This shaft carries one wheel of a sewer crawler and drives it; we need 600 a year. Measure z outward from the inner face of the inner bearing.

- Inner bearing, 12 bore: z 0 to 5.
- Gear, 12 bore, with a 4 × 4 × 8 key: z 5.25 to 13.5.
- Outer bearing, 12 bore: z 15 to 21.
- Two rubber lip seals for a 12 mm shaft: z 22 to 32. They are pushed on over the wheel end, in a cover that ends at z 32.3.
- Wheel hub: a 20° (per side) conical seat narrowing to 10 mm at z 35, then a 9 mm hexagon to z 39. An M6 screw and washer hold it on.

One wheel may take the whole 3 N m of its side. Allow 100 N of wheel load at z 42. Grit and sewage reach the outer seal. The shaft needs about 0.25 end float.

Sewage at the seals calls for stainless 316, turned from bar. The seal track is ground and carries 0.025 of hard chrome, because grit under a rubber lip would score the bare steel.

The shaft is 12 throughout its bearings and seals. The wheel load bends it with 100 N × 24 mm = 2.4 N m at the outer bearing, about 14 MPa, so the bearings set the diameter and strength does not.

A collar 15 across from z 13.5 to 15 stands between gear and outer bearing. It passes thrust to either bearing and leaves the 0.25 float at the gear's inner end.

Beyond the track a 20° cone drops to 10 mm. It leads the seals on without cutting them, then centres the wheel. An 8.96 hexagon takes the torque. The shaft stops at z 38.7, 0.3 short of the hub's face, so the M6 screw clamps the hub and not the shaft's end.

The part in build123d (millimetres):

```python
"""Axle."""

import math
from typing import NamedTuple
from build123d import *

LEAD_IN = 0.4  # chamfer on seats, spigots and shaft ends
PLAY = 0.04  # running and sliding fits, off the shaft
POINT = 140  # point angle of the carbide drills
PITCH = {2: 0.4, 2.5: 0.45, 3: 0.5, 4: 0.7, 5: 0.8, 6: 1}
LEAD_CONE = 20  # degrees, where a seal slides on to its track
BEARINGS = {"6800": (10, 19, 5), "6801": (12, 21, 5), "6901": (12, 24, 6), "6805": (25, 37, 7), "7200": (10, 30, 9)}
TYRE_X = 62  # inner face of a wheel
HUB_WEB = (9.8, 16)
AXLE_D, AXLE_HEX, AXLE_CONE = 12, 9, 2.7  # the cone leads the seals on, and then centres the wheel
GEAR_HUB_D = 15
COLLAR = 1.5
KEY = (4, 8, 2.5, 1.8)
KEY_B, _, KEY_SEAT, KEY_TOP = KEY
HULL_HALF = 54
CASE_X = 44
BOSS_H = 17.3
UP = (0, 0, 1)


class Holes(NamedTuple):
    """Equal holes. kind: drill, flat (flat floor), ream, seat (bored H7), tap, or chamfer (a mouth only); out: the way their mouths face."""
    name: str
    kind: str
    d: float
    depth: float
    spots: list
    out: tuple = UP
    through: bool = False
    mouth: float = 0
    fine: float = 0

    @property
    def pitch(self):
        return self.fine or PITCH[self.d]

    @property
    def drill(self):
        return round({"tap": self.d - (self.pitch if self.kind == "tap" else 0), "ream": round(self.d - 0.2, 1)}.get(self.kind, self.d), 2)

    @property
    def drilled(self):
        """Depth of the drill's full diameter."""
        if self.through or self.kind not in ("tap", "ream"):
            return self.depth
        return self.depth + (2 * self.pitch if self.kind == "tap" else 0.7)


def half_section(*corners):
    """A section to revolve about z, from corners (r, z); a third number chamfers the corner, or rounds it if negative."""
    with BuildSketch(Plane.XZ) as section:
        Polygon(*[c[:2] for c in corners], align=None)
        for r, z, size in (c for c in corners if len(c) == 3):
            corner = section.vertices().sort_by_distance((r, z, 0))[0]
            chamfer(corner, size) if size > 0 else fillet(corner, -size)
    return section.sketch


def hole_shape(h):
    r, core = h.d / 2, h.drill / 2
    corners = [(0, 0), (h.mouth / 2, 0), (r, r - h.mouth / 2)] if h.mouth else [(0, 0), (r, 0)]
    if h.through or h.kind in ("flat", "seat"):
        corners += [(r, -h.depth), (0, -h.depth)]
    else:
        corners += [(r, -h.depth), (core, -h.depth)] if core < r else []
        corners += [(core, -h.drilled), (0, -h.drilled - core / math.tan(math.radians(POINT / 2)))]
    with BuildPart() as hole:
        revolve(half_section(*corners), Axis.Z)
    return hole.part


def drill(table):
    """Cuts the holes of a table out of the piece that is being built."""
    for h in table:
        shape = hole_shape(h)
        add([Plane(spot, z_dir=h.out).location * shape for spot in h.spots], mode=Mode.SUBTRACT)


def cone_drop(length):
    return length * math.tan(math.radians(LEAD_CONE))


def hexagon(flats):
    with BuildSketch() as section:
        RegularPolygon(flats / 2, 6, major_radius=False)
    return section.sketch


def outside_hexagon(flats):
    with BuildSketch() as scrap:
        Circle(flats)
        add(hexagon(flats), mode=Mode.SUBTRACT)
    return scrap.sketch


def key_seat(shaft_d, z, key=KEY):
    """The sketch of a closed keyway on +x, at its floor."""
    with BuildSketch(Plane.YZ.offset(shaft_d / 2 - key[2])) as seat:
        with Locations((0, z)):
            SlotOverall(key[1], key[0], rotation=90)
    return seat.sketch


SEAT_X = CASE_X - BEARINGS["6801"][2]
GEAR_SEAT = (CASE_X - SEAT_X, HULL_HALF - COLLAR - SEAT_X)
KEY_Z = sum(GEAR_SEAT) / 2
AXLE_TRACK, AXLE_L = HULL_HALF + BOSS_H - SEAT_X, TYRE_X + HUB_WEB[1] - 0.3 - SEAT_X
AXLE_SHOULDER, AXLE_TIP = AXLE_TRACK + AXLE_CONE, AXLE_D / 2 - cone_drop(AXLE_CONE)
AXLE_HOLES = [Holes("wheel screw", "tap", 6, 12, [(0, 0, AXLE_L)])]


def shaft_collar():
    return [(AXLE_D / 2, GEAR_SEAT[1]), (GEAR_HUB_D / 2, GEAR_SEAT[1]), (GEAR_HUB_D / 2, GEAR_SEAT[1] + COLLAR), (AXLE_D / 2, GEAR_SEAT[1] + COLLAR)]


def axle_section():
    return half_section((0, 0), (AXLE_D / 2, 0, LEAD_IN), *shaft_collar(), (AXLE_D / 2, AXLE_TRACK), (AXLE_TIP, AXLE_SHOULDER), (AXLE_TIP, AXLE_L, 0.6), (0, AXLE_L))


with BuildPart() as axle:
    revolve(axle_section(), Axis.Z)
    extrude(Pos(0, 0, AXLE_SHOULDER) * outside_hexagon(AXLE_HEX - PLAY), amount=AXLE_L, mode=Mode.SUBTRACT)
    extrude(key_seat(AXLE_D, KEY_Z), amount=KEY_B, mode=Mode.SUBTRACT)
    drill(AXLE_HOLES)

result = axle.part
```
